The spreader's main clutch is a roller that tightens two V-belts. This note is for the arm that carries it.

Datum is the arm's pivot, x forward, z up, belts tight. The arm turns with a steel hub, 24 in diameter and 24 long, and is joined to it at the hub's outer end.

- Roller: M10 bolt at (107, 46). Its sleeve seats on the plane of the hub's outer end, and the belt load acts 17.5 outside that plane.
- Clutch rod: M8 bolt at (-53, 6), on the inner side. It pulls almost straight up with 570 N at most.
- Return spring: an 8 mm post at (54, 24), about 60 N.

The roller then presses on the belts with about 280 N. A pulley of 166 diameter turns at (79, -97); its inner face lies 1 inside the plane of the hub's outer end, so the arm's edge must clear its rim. Dust and oil mist reach it. One per machine, 300 a year.

All four points lie in one plane, so the arm is a flat two-ended lever cut by laser from 5 mm S235 and zinc plated. Its outline wraps a 19 mm radius round the pivot and 13 mm round each end, with straight tangents between.

In its own plane it is barely loaded. What counts is that the roller hangs to one side: its load acts 20 mm from the middle of the plate. About 160 N of it points along the arm, which bends the plate flat-wise with 3.2 N·m. At the spring-post hole 24 mm of width is left, so this alone gives about 32 MPa; with the twist and the bending in its own plane it is near 70. That is why the arm stays about 32 mm wide there.

The hub hole is 24.2 mm for a weld all round, the post hole 8.2, and the bolts get 10.5 and 8.4. The edge passes the pulley with about 20 mm to spare.

CAD program (FreeCAD, mm):

```python
"""Jockey arm. The origin is the pivot, on the arm's inner face; x points forward, y up (the brief's z) and z outward.
The points below are (x, z) on the machine, and from_jockey_pivot measures them from the pivot."""

import FreeCAD as App
import Part
from FreeCAD import Vector
from math import asin, atan2, cos, pi, sin

JOCKEY_PIVOT = (-860, 402)
JOCKEY_AT = (-753, 448)
JOCKEY_TAIL = (-913, 408)
SPRING_TOP = (-806, 426)
LINK_D = 8
POST_HOLE = 8.2
LEVER_HUB = 24
CRANK_T = 5


def loop(wheels):
    """The path of a belt, anticlockwise round wheels (x, y, radius)."""
    wheels = [(Vector(x, y, 0), r) for x, y, r in wheels]
    following_wheels = wheels[1:] + wheels[:1]
    runs = []
    for (a, ra), (b, rb) in zip(wheels, following_wheels):
        heading = atan2(b.y - a.y, b.x - a.x) - asin((rb - ra) / (b - a).Length)
        outward = Vector(sin(heading), -cos(heading), 0)
        runs.append((a + outward * ra, b + outward * rb, heading))
    edges = []
    for (start, end, heading), (following, _, turned), (centre, r) in zip(runs, runs[1:] + runs[:1], following_wheels):
        halfway = heading + (turned - heading) % (2 * pi) / 2
        middle = centre + Vector(sin(halfway), -cos(halfway), 0) * r
        edges.append(Part.LineSegment(start, end).toShape())
        edges.append(Part.Arc(end, middle, following).toShape())
    return Part.Wire(edges)


def from_jockey_pivot(point):
    return point[0] - JOCKEY_PIVOT[0], point[1] - JOCKEY_PIVOT[1]


roller, tail = from_jockey_pivot(JOCKEY_AT), from_jockey_pivot(JOCKEY_TAIL)
links = [Part.Face(loop([(0, 0, 19), (*end, 13)])).extrude(Vector(0, 0, CRANK_T)) for end in (roller, tail)]
arm = links[0].fuse(links[1]).removeSplitter()
for at, d in (((0, 0), LEVER_HUB + 0.2), (roller, 10.5), (tail, LINK_D + 0.4), (from_jockey_pivot(SPRING_TOP), POST_HOLE)):
    arm = arm.cut(Part.makeCylinder(d / 2, CRANK_T, Vector(*at, 0)))

result = arm
Part.show(result)
```
